A hydraulic cylinder inside a subsea manipulator's link pulls and pushes on a pin through its rear eye. Two such pins are needed a year. All sizes are from the middle of the pin, along its axis.

- The eye is 28 mm wide, with a lined bush of 20 mm bore and 25 mm length. It swings a few degrees each way as the joint moves.
- A block with a 20 mm bore carries the pin out to ±90 mm, apart from a 30 mm slot in the middle for the eye.
- Two plates, 12 mm thick, close the link against the block's ends. Each has a 16 mm reamed hole on the pin's axis. They go on after the pin.
- Force across the pin: up to 25 kN, either way. The plates must be able to take it directly.
- The pin may not stand out beyond the plates or work loose.
- Permanently in sea water, without grease.

The eye loads the pin across a 30 mm slot. If the block bears at the slot's edges, the bending moment is 12.5 kN × 8.75 mm = 109 N·m. That is 139 MPa in a 20 mm pin. A plain 16 mm pin would see 272 MPa, more than annealed 316 stainless yields at, so the middle is 20 mm.

The ends step down to 16 mm and enter the plates. If they carried the whole force, each would see 62 MPa in shear. The two steps stand 89.8 mm from the middle, just inside the plates, so the plates trap the pin and no clip or screw is needed. At 203.4 mm overall it ends 0.3 mm below the plates' outer faces.

Diameters are 0.04 mm under their holes. The pin is turned from 316 bar in two chuckings with tailstock support, and its 0.5 mm chamfers help it through the bush and into the plates.

The part in CadQuery (millimetres):

```python
"""Anchor pin."""

import cadquery as cq

ARM_IN = 90
ARM_PLATE = 12
ANCHOR_END = 16

PIN_END = ARM_IN + ARM_PLATE - 0.3

# its ends pass the cylinder's force to the plates
ends = cq.Workplane("XY").cylinder(2 * PIN_END, ANCHOR_END / 2 - 0.02).faces("|Z").edges().chamfer(0.5)
piece = cq.Workplane("XY").cylinder(2 * (ARM_IN - 0.2), 9.98).faces("|Z").edges().chamfer(0.5).union(ends)

result = piece
```
